This folding file for metal and fingernails lies in a 2.25 mm layer of a pocket multitool and swings out through 180 degrees on a 2.45 mm pin. From that pin, x toward its tip when shut and y toward the spring, the spring rests 3.0 mm above with about 120 N, from x = -4 to 8, can rise 0.9 mm, and ends in a face at x = -4.3 that must stop the open file; further on, the spring's underside falls from y = 1.4 at x = 21 to -0.6 at x = 61. The outer plate hides everything above its lower edge, which runs from y = -7.0 at x = 23 to -6.3 at x = 61, yet a fingernail must be able to pull the file out with 20 N or less; 100,000 a year, carried in sweat and rain.

Being flat, it is blanked from 420 coil. Teeth and nail nick are milled soft, then it is hardened to 55 HRC and ground to 2.2 mm, which leaves 0.05 mm of side play.

The tang has a flat 3.0 mm above the pin for the shut position and another for the open one. Rounded corners between them lift the spring about 0.9 mm. With no cutting edge to protect, the file can rest on its spring when the hand squeezes it. The shoulder at x = 4.3 comes round to meet the spring's end face.

For most of its length the back stays hidden at y = -6.6. From x = 42.3 it steps down past the plate's edge and carries the nick, 49 mm from the pin, where little force is needed.

There are 60 single-cut teeth at 0.6 mm pitch on one face, sharp toward the tip; the last two of the program's 62 gullets fall beyond the rounded end, at x = 59.7. Their crests lie 0.05 mm under the ground face, so grinding does not blunt them.

CAD program (FreeCAD, mm):

```python
"""File."""

import math
import FreeCAD as App
import Part
from FreeCAD import Vector

LAYER_T = 2.25
TOOL_T = LAYER_T - 0.05  # each tang turns free beside its spring
REAR_D = 2.5
FILE_TANG_R, FILE_CAM_R, TANG_END = 3.0, 1.2, 0.2
SHOULDER_X = 4.3
FILE_BACK_Y = -6.6
FILE_TANG = [
    (SHOULDER_X, FILE_BACK_Y, 0.8),
    (SHOULDER_X, -FILE_TANG_R, 0.5),
    (-FILE_TANG_R - TANG_END, -FILE_TANG_R, FILE_CAM_R),
    (-FILE_TANG_R - TANG_END, FILE_TANG_R, FILE_CAM_R),
]
NICK_ANGLE = 60
FILE_NICK = ((49.1, -8.1), -4, 7.5, 1.1)
FILE = [*FILE_TANG, (7.2, FILE_TANG_R, 1), (10, -0.3, 2), (39, -0.3, 30), (61.5, -5.7, 1.3), (56, -9.6, 8), (42.3, -8.3, 0.5), (42.3, FILE_BACK_Y, 0.5)]
FIRST_TOOTH, TOOTH_PITCH, TOOTH_COUNT, TOOTH_ANGLE, TOOTH_L = (24, -4.7), 0.6, 62, 100, 10.5  # milled, not chisel cut
RAKE, GULLET, CREST_Z = 10, 60, TOOL_T / 2 - 0.05
TOOTH_SLOPES = [math.tan(math.radians(a)) for a in (-RAKE, GULLET - RAKE)]
TOOTH_DEPTH = TOOTH_PITCH / (TOOTH_SLOPES[1] - TOOTH_SLOPES[0])


def polar(r, angle):
    return r * math.cos(math.radians(angle)), r * math.sin(math.radians(angle))


def outline(corners):
    """A closed outline through (x, y, radius) corners, each one rounded."""
    points = [Vector(x, y, 0) for x, y, _ in corners]
    arcs = []
    for i, (_, _, r) in enumerate(corners):
        corner = points[i]
        back = (points[i - 1] - corner).normalize()
        ahead = (points[(i + 1) % len(points)] - corner).normalize()
        half = back.getAngle(ahead) / 2
        start = corner + back * (r / math.tan(half))
        middle = corner + (back + ahead).normalize() * (r / math.sin(half) - r)
        end = corner + ahead * (r / math.tan(half))
        arcs.append((start, middle, end))
    edges = []
    for i, (start, middle, end) in enumerate(arcs):
        edges.append(Part.LineSegment(arcs[i - 1][2], start).toShape())
        edges.append(Part.Arc(start, middle, end).toShape())
    return Part.Wire(edges)


def nick(size, z):
    """The cutter for a nick in the upward face at z."""
    place, slant, length, depth = size
    lean = depth * math.tan(math.radians(NICK_ANGLE / 2))
    left, right = Vector(-length / 2, 0, 0), Vector(length / 2, 0, 0)
    root = Part.Wire([
        Part.Arc(left, Vector(0, lean, -depth), right).toShape(),
        Part.LineSegment(right, left).toShape(),
    ])
    cutter = Part.Face(root).extrude(Vector(0, lean, depth) * 1.5)
    cutter.Placement = App.Placement(Vector(*place, z), App.Rotation(Vector(0, 0, 1), slant))
    return cutter


def teeth():
    """The cutter for all the gullets, one sawtooth profile run along the slanted teeth."""
    cut = TOOL_T / 2 - CREST_Z + TOOTH_DEPTH
    root_z = CREST_Z - TOOTH_DEPTH
    roots = [FIRST_TOOTH[0] + k * TOOTH_PITCH for k in range(TOOTH_COUNT)]
    points = [(roots[0] + cut * TOOTH_SLOPES[0], root_z + cut)]
    for x in roots[:-1]:
        points += [(x, root_z), (x + TOOTH_DEPTH * TOOTH_SLOPES[1], CREST_Z)]
    points += [(roots[-1], root_z), (roots[-1] + cut * TOOTH_SLOPES[1], root_z + cut)]

    dx, dy = polar(TOOTH_L, TOOTH_ANGLE)
    corners = [Vector(x - dx / 2, FIRST_TOOTH[1] - dy / 2, z) for x, z in points]
    profile = Part.makePolygon(corners + corners[:1])
    return Part.Face(profile).extrude(Vector(dx, dy, 0))


# a flat piece of one outline, with its pin hole
bottom = Vector(0, 0, -TOOL_T / 2)
blank = Part.Face(outline(FILE)).extrude(Vector(0, 0, TOOL_T)).translated(bottom)
blank = blank.cut(Part.makeCylinder(REAR_D / 2, TOOL_T, bottom))

result = blank.cut(teeth()).cut(nick(FILE_NICK, TOOL_T / 2)).removeSplitter()
Part.show(result)
```
